- Turns the screw's rotation into the pull on a vise's sliding jaw.
- Datum: the jaw's flat underside, at the centre of a 50 H7 socket, 25 deep, bored up into it.
- Screw: Tr36x6 left hand, axis 25 below the datum, crests broken 0.2, greased.
- The jaw is hollow at 36 to 92 each side of the centreline, from 49 ahead of the socket's centre to 5 behind it. Elsewhere it can be tapped for M12.
- Bed: room 140 wide, floor 55 below the datum. The nut goes in from below through an opening 160 × 126.
- It may reach 45 behind the socket's centre; more costs jaw opening.
- The screw pulls it forward with 62 kN.
- Must be cheap: 1,000 a year.

The pull acts 25 below the jaw, so the nut needs shear strength and something against tipping. A spigot of 49.95, 24 high, takes the 62 kN at 32 N/mm² in shear.

The pull tips the nut's rear end off the jaw: 62 × 37 / 73 = 31 kN. Two M12 screws hold it there, 28 behind the spigot's centre and 40 to each side, where the jaw is solid. Preloaded to 35 kN each, they have twice what is needed. They pass through ears 18 thick and 108 wide.

The thread is 90 long, about 82 of it between the countersunk mouths. That gives 13.7 turns and some 4,000 mm² of flank, at 16 N/mm². This is low enough for greased ductile iron, so bronze isn't worth its price.

Sand casting gives ears, barrel and spigot in one piece. The barrel's 27 radius leaves 3 over the bed's floor.

CAD program (CadQuery, mm):

```python
"""Drive nut."""

from math import radians, tan
import cadquery as cq

DRAFT = 2
STOCK = 3
PLAY = 0.05
CHAMFER = 1
AXIS_Z = -25
WINDOW_END = 490
OPENING = 350
PITCH = 6
NUT_BORE = 30
NUT_ROOT_D = 37
ROOT_W = 2.1
FLANK = 15
NUT_L = 90
NUT_R = 27
EARS_W = 108
EARS_T = 18
SPIGOT_D = 50
SPIGOT_H = 24
NUT_SCREW_X, NUT_SCREW_YS = 28, (-40, 40)  # behind the spigot, where clamping pulls the nut off its seat
NUT_SPOT_D, NUT_MOUTH_D = 20, 38
NUT_X = WINDOW_END - OPENING - NUT_L / 2
HANDLE_DROOP = 15
M12_CLEAR = 13.5


def thread_turn(root_d, mouth_d):
    """One turn of the trapezoidal groove about z."""
    path = cq.Wire.makeHelix(PITCH, PITCH, root_d / 2, lefthand=True)
    mouth_w = ROOT_W + abs(mouth_d - root_d) * tan(radians(FLANK))
    return (
        cq.Workplane("XZ")
        .polyline([
            (root_d / 2, -ROOT_W / 2),
            (mouth_d / 2, -mouth_w / 2),
            (mouth_d / 2, mouth_w / 2),
            (root_d / 2, ROOT_W / 2),
        ])
        .close()
        .sweep(path, isFrenet=True)
    )


def nut_body():
    """Origin on the top face, under the spigot."""
    parting, bottom = -EARS_T - 2, AXIS_Z - NUT_R
    foot = NUT_R - (parting - bottom) * tan(radians(DRAFT))
    barrel = (
        cq.Workplane("YZ")
        .polyline([(-NUT_R, parting), (-foot, bottom), (foot, bottom), (NUT_R, parting)])
        .close()
        .extrude(NUT_L / 2, both=True)
        .edges("|X and <Z")
        .fillet(NUT_R - 2)
    )
    outline = cq.Sketch().rect(NUT_L + 2 * STOCK, EARS_W).vertices().fillet(12)
    machined = (
        cq.Workplane("XY")
        .box(NUT_L, 2 * EARS_W, EARS_W, centered=(True, True, False))
        .translate((0, 0, -EARS_W))
    )
    ears = (
        cq.Workplane("XY", origin=(0, 0, parting))
        .placeSketch(outline)
        .extrude(2 - parting, taper=DRAFT)
        .intersect(machined)
    )
    return (
        ears.union(barrel)
        .edges("|X")
        .edges(cq.selectors.BoxSelector((-NUT_L, -NUT_R - 1, parting - 1), (NUT_L, NUT_R + 1, parting + 1)))
        .fillet(2)
    )


spigot = (
    cq.Workplane("XY")
    .circle((SPIGOT_D - PLAY) / 2)
    .extrude(SPIGOT_H)
    .faces(">Z")
    .chamfer(CHAMFER)
)

screws = [(NUT_SCREW_X, y) for y in NUT_SCREW_YS]
screw_holes = cq.Workplane("XY").pushPoints(screws).circle(M12_CLEAR / 2).extrude(2 * EARS_T, both=True)
spotfaces = cq.Workplane("XY", origin=(0, 0, -EARS_T)).pushPoints(screws).circle(NUT_SPOT_D / 2).extrude(-STOCK)

mouth_x = NUT_L / 2 - (NUT_MOUTH_D - NUT_BORE) / 2
bore = (
    cq.Workplane("XZ", origin=(0, 0, AXIS_Z))
    .polyline([
        (-NUT_L / 2, 0),
        (-NUT_L / 2, NUT_MOUTH_D / 2),
        (-mouth_x, NUT_BORE / 2),
        (mouth_x, NUT_BORE / 2),
        (NUT_L / 2, NUT_MOUTH_D / 2),
        (NUT_L / 2, 0),
    ])
    .close()
    .revolve(360, (0, 0, 0), (1, 0, 0))
)

nut = nut_body().union(spigot).cut(screw_holes).cut(spotfaces).cut(bore)

turn = thread_turn(NUT_ROOT_D, NUT_BORE - 1).val()
along_x = cq.Location((0, 0, 0), (1, 0, 0), HANDLE_DROOP) * cq.Location(cq.Plane.named("YZ"))
start = (PITCH / 2 - NUT_X + NUT_L / 2) % PITCH
grooves = [
    turn.moved(cq.Location((start + x, 0, AXIS_Z)) * along_x)
    for x in range(-NUT_L // 2 - 2 * PITCH, NUT_L // 2 + PITCH, PITCH)
]

result = cq.Workplane(obj=nut.val().cut(*grooves).clean())
```
